A motor drives a small belt pinion through a coupling. The pinion's 10 mm shaft needs its own bearing support, so that belt pull stays off the motor.

Axial positions count from the coupling housing's mounting face.

- Coupling housing: spigot 38.06 mm in diameter and 2 mm long; four M4 screws on a 47.14 mm square.
- Two 6000 bearings, 10 by 26 by 8 mm, kept in place on the shaft by circlips on their outer sides.
- Belt centre at 40 mm. The pull is up to 170 N, square to the shaft.
- The far side bolts to a 5 mm case wall with four M5 screws on a 24 by 44 mm rectangle. They pass slots in the wall, so that the part can slide 2 mm either way to set belt tension. The shaft and its circlip pass a slot 27 mm wide.
- Room: 27 mm long at most. From the shaft's axis, at the middle of the slide, 30.67 mm toward the belt's other pulley, where that pulley's housing stands, and 32.5 mm to the other three sides.
- 300 a year; dry, indoors.

Belt pull overhangs the bearings, so they should sit as far apart as the length allows and as near the belt as possible. I make the block 25 mm long, 2 mm under the limit, so that the 15 mm belt runs 2.5 mm clear of the case wall, and put one bearing flush with the case side. Their centres are then at 7 and 21 mm, and the nearer one carries 170 × 33 / 14 = 400 N, modest for a 6000 bearing.

The block is 57 mm square, milled from 6061 plate. Slid 2 mm toward the other pulley, it still clears that pulley's housing by 0.17 mm. A 38.1 mm pilot, 3 mm deep, takes the housing's spigot. It is bored in the same set-up as the 26 mm seats, so that coupling and shaft line up.

The seats are one plain bore right through. Two circlip grooves between the bearings make the shoulders, which avoids boring from both ends and losing alignment. The M4 threads open on one face and the M5 threads on the other, all blind, with the M5 ones 11.5 mm deep.

The model, in build123d:

```python
"""Pinion block."""

from collections import namedtuple
from types import SimpleNamespace as Sizes
from build123d import *

FRONT = (0, -1, 0)
BACK = (0, 1, 0)
HANDS = LEFT_HAND, RIGHT_HAND = 1, -1
LOW = (Align.CENTER, Align.CENTER, Align.MIN)
PITCH = {2.5: 0.45, 3: 0.5, 4: 0.7, 5: 0.8, 12: 1.5}
CLEARANCE = {2.5: 2.7, 3: 3.4, 4: 4.5, 5: 5.5}
COUNTERBORE = {3: 6, 4: 7.5, 5: 9.5}
COUNTERSINK = 2.24  # an ISO 10642 head, in thread diameters
RUN_OUT = 3  # pitches of tap drill under a blind thread
REAM_STOCK, REAM_RUN_OUT = 0.2, 1.5
LEAD_IN = 0.5
Holes = namedtuple("Holes", "kind size depth face spots sink through", defaults=(0, True))


def tapped(size, depth, face, spots, through=False):
    return Holes("tap", size, depth, face, spots, 0, through)


def listed(holes):
    return list(vars(holes).values()) if isinstance(holes, Sizes) else [holes] if isinstance(holes, Holes) else holes


def pair(half):
    return -half, half


def grid(xs, ys, zs):
    return [(x, y, z) for x in xs for y in ys for z in zs]


def both(half):
    """A symmetric outline from its right half. A corner is (x, y) or (x, y, radius)."""
    return half + [(-x, *rest) for x, *rest in reversed(half)]


def oblong(x0, x1, y0, y1, *radius):
    return [(x0, y0, *radius), (x1, y0, *radius), (x1, y1, *radius), (x0, y1, *radius)]


def handed(corners, hand):
    return [(hand * x, *rest) for x, *rest in corners[::hand]]


MOTOR = Sizes(side=56.4, length=76, square=47.14, hole=5.1, pilot=38.1, boss=1.6, shaft=8, reach=21, flat=15, flange=5, cap=14, corner=4, relief=4.8, lead=70)  # NEMA 23
MOTOR_SCREWS = pair(MOTOR.square / 2)
MINI_15 = Sizes(width=15, height=10, waist=12.6, pitch=40, screw=3, sink=4.5, top=16, gap=4, block=32, long=58.8, steel=43.4, across=25, along=25, thread=4)
SHORT_15 = Sizes(**dict(vars(MINI_15), long=42.1, steel=26.7, along=20))
Ring = namedtuple("Ring", "bore outside width")
B608 = Ring(8, 22, 7)
B6000 = Ring(10, 26, 8)
B7000 = Ring(10, 26, 8)
B7001 = Ring(12, 28, 8)
BORE_CLIP = Sizes(groove=27.2, slot=1.3, thick=1.2, lug=4.5, back=2.8)  # DIN 472
COUPLING = Sizes(d=30, length=35, hub=11.5, core=14, eye=11, slit=1, screw_x=9.5, seat=3.5)
HTD3 = Sizes(pitch=3, width=15, back=0.8, land=0.38, tooth=[(0.4, 1.1), (0.8, 0.6), (1, 0)], depth=1.28, groove=2, face=16.3, cheek=1.2)
MOTOR_PULLEY = Sizes(belt=HTD3, teeth=20, hub_l=18, bore=MOTOR.shaft, belt_tooth=22)  # plain, so that the belt slides on and runs near the bearings


def bore_grooves(bearings):
    """Two circlips between a shaft's two 6000 bearings are their shoulders in the plain bore."""
    return bearings[0] + B6000.width + BORE_CLIP.thick - BORE_CLIP.slot, bearings[1] - BORE_CLIP.thick


WIDE = 100
HEIGHT = 60
FLOOR, PAD_TOP, SEAT = 6, 9, 8
WIDE_PAD, NARROW_PAD = (19, 38), (17, 26)
COVER_T = 2
ROOF = HEIGHT - COVER_T
WING_TOP = 48.5
PLATE = 12
LOCATING_PLAY, FREE_SIDE = 0.02, 0.4
X_LENGTH = 780
END_T = 10
X_REAR = END_T + X_LENGTH
SHAFT_Y = 840
HOUSING = Sizes(outer=-20, inner=WIDE / 2, front=X_REAR + END_T - SHAFT_Y, back=22, room=(-1, 35), room_z=19, screw_x=(-10, 42), screw_z=18)
REDUCER_X = HOUSING.outer - 15  # the belt's middle
PINION_SCREW_Y, PINION_SCREW_Z = pair(22), pair(12)
Y = Sizes(name="Y", on="bridge", moves="cross slide", length=493, axis=30, at=205, range=(-123, 207), block=0, tail_t=20, motor=-71, coupling=9, cover_x=15, foot_x=25.5, carriage=88,
          buffer_x=[34], buffer_z=29, relief=5, tail_end=3, rails=pair(29), rail_l=430, rail_at=245, guide=SHORT_15, blocks=(-23, 19.5), seat=SEAT, fixed=B7001, floating=B6000, collar=17, lock_nut=19,
          d=16, lead=10, stub=10, nut=28, nut_seat=28, nut_l=57, flange=48, flats=40, circle=38, nut_screw=5, nut_angles=(0, 45, 135, 180))  # SFU1610
Z = Sizes(name="Z", on="cross slide", moves="tool slide", length=359, axis=36, at=103, range=(-200, 0), block=38, tail_t=11, motor=-13, coupling=4, cover_x=7.5, foot_x=21.5, carriage=56,
          buffer_x=pair(23), buffer_z=25, relief=1, tail_end=2, rails=[0], rail_l=270, rail_at=203, guide=MINI_15, blocks=[0], seat=5, fixed=B7000, floating=B608, collar=15, lock_nut=16,
          d=12, lead=4, stub=8, nut=24, nut_seat=25, nut_l=40, flange=40, flats=30, circle=32, nut_screw=4, nut_angles=(225, 135, 315, 45))  # SFU1204
BLOCK_T = 20
Y_SHOULDER, Z_SHOULDER = Y.rails[1] - MINI_15.width / 2, MINI_15.width / 2
Y.seats = [handed(oblong(Y_SHOULDER, WIDE_PAD[1] + 1, SEAT, PAD_TOP), hand) for hand in HANDS]
Z.seats = [oblong(*pair(NARROW_PAD[1] + 1), SEAT, PAD_TOP), oblong(-Z_SHOULDER - FREE_SIDE, Z_SHOULDER, Z.seat, FLOOR)]
Y_ARCH = Sizes(free=-Y_SHOULDER - FREE_SIDE, top=12.5, corner=3.5)
Y.outline = [(Y_SHOULDER, Y_ARCH.top, Y_ARCH.corner), (Y_SHOULDER, SEAT), *both([(42, SEAT), (42, WING_TOP, 3), (21, WING_TOP, 3.5), (21, 55.5), (17.5, ROOF)]),
             (Y_ARCH.free, SEAT), (Y_ARCH.free, Y_ARCH.top, Y_ARCH.corner)]
Z_TOE = Sizes(inside=17, outside=28, length=24, top=18.5, screw=-18.5, heel_screw=3.5)
Z_FLANK = [(Z_TOE.outside, SEAT), (Z_TOE.outside, 44, 3)]
Z.outline = both([(Z_SHOULDER, Z.seat + 0.2), (Z_SHOULDER, 13, 4.5), (Z_TOE.inside, 13, 4.5), (Z_TOE.inside, SEAT), *Z_FLANK, (12.5, ROOF)])
SPIGOT = Sizes(d=MOTOR.pilot - 2 * LOCATING_PLAY, length=2, inside=28)  # slips into a NEMA 23 pilot bore
Y.ties, Z.ties = grid(pair(35), [0], [38]), grid(pair(24), [0], [40])
Y_SWITCH_STEP, Y.step, Z.step = oblong(-WIDE / 2, -26, BLOCK_T - Y.relief, BLOCK_T), oblong(-WIDE / 2, 26, 0, Y.relief), oblong(*pair(Z_TOE.inside), -Z_TOE.length, Z.relief)
BELL = Sizes(half=28.5, length=-Y.motor - PLATE, motor_flange=7, foot_flange=8, bore=34, spigot=SPIGOT.d, spigot_l=SPIGOT.length, relief_x=17.5, relief_z=19)
BELL_OUTLINE = oblong(*pair(BELL.half), *pair(BELL.half), 4)
PINION = Sizes(block=25, pilot=3, shoulder=30.5, stub=MOTOR_PULLEY.bore - LOCATING_PLAY, start=Y.coupling + COUPLING.length - COUPLING.hub - BELL.length)
PINION.belt = PINION.block + HOUSING.outer - REDUCER_X
PINION.end = PINION.belt + MOTOR_PULLEY.hub_l / 2
PINION_BEARINGS = PINION.pilot, PINION.block - B6000.width
PINION_HOLES = Sizes(pilot=Holes("bore", MOTOR.pilot, PINION.pilot, FRONT, [(0, 0, 0)], through=False),
                     seats=Holes("bore", B6000.outside, PINION.block - PINION.pilot, FRONT, [(0, PINION.pilot, 0)]),
                     housing=tapped(4, 9.5, FRONT, grid(MOTOR_SCREWS, [0], MOTOR_SCREWS)), case=tapped(5, 11.5, BACK, grid(PINION_SCREW_Z, [PINION.block], PINION_SCREW_Y)))


def sketch(corners, plane=Plane.XY):
    with BuildSketch(plane) as outline:
        Polygon(*[c[:2] for c in corners], align=None)
        for x, y, *radius in corners:
            if radius:
                fillet(outline.vertices().sort_by_distance((x, y, 0))[0], radius[0])
    return outline.sketch


def across(y):
    return Plane.XZ.offset(-y)


def lead_in(mouth, face, d):
    """Chamfers the far end of a through bore."""
    with Locations(Plane(mouth, z_dir=-Vector(face))):
        Cone(d / 2 + LEAD_IN, d / 2, LEAD_IN, align=LOW, mode=Mode.SUBTRACT)


def drill(holes):
    """Cuts rows of holes in the part that is being built."""
    for h in listed(holes):
        with Locations(*[Location(Plane(spot, z_dir=-Vector(h.face))) for spot in h.spots]):
            d = CLEARANCE[h.size] if h.kind in ("clear", "sink") else h.size
            Cylinder(d / 2, h.depth, align=LOW, mode=Mode.SUBTRACT)
            if h.sink:
                Cylinder(COUNTERBORE[h.size] / 2, h.sink, align=LOW, mode=Mode.SUBTRACT)
            if h.kind == "sink":
                Cone(COUNTERSINK * h.size / 2, d / 2, (COUNTERSINK * h.size - d) / 2, align=LOW, mode=Mode.SUBTRACT)
            if h.kind in ("bore", "ream"):
                Cone(d / 2 + LEAD_IN, d / 2, LEAD_IN, align=LOW, mode=Mode.SUBTRACT)
            if h.kind == "tap" and not h.through:
                Cylinder((d - PITCH[d]) / 2, h.depth + RUN_OUT * PITCH[d], align=LOW, mode=Mode.SUBTRACT)
            if h.kind == "ream" and not h.through:
                Cylinder((d - REAM_STOCK) / 2, h.depth + REAM_RUN_OUT, align=LOW, mode=Mode.SUBTRACT)


with BuildPart() as block:
    extrude(sketch(BELL_OUTLINE, Plane.XZ), PINION.block, dir=BACK)
    drill(PINION_HOLES)
    lead_in((0, PINION.block, 0), BACK, B6000.outside)
    with BuildSketch(*[across(y) for y in bore_grooves(PINION_BEARINGS)]):  # DIN 472
        Circle(BORE_CLIP.groove / 2)
    extrude(amount=-BORE_CLIP.slot, mode=Mode.SUBTRACT)

result = block.part
```
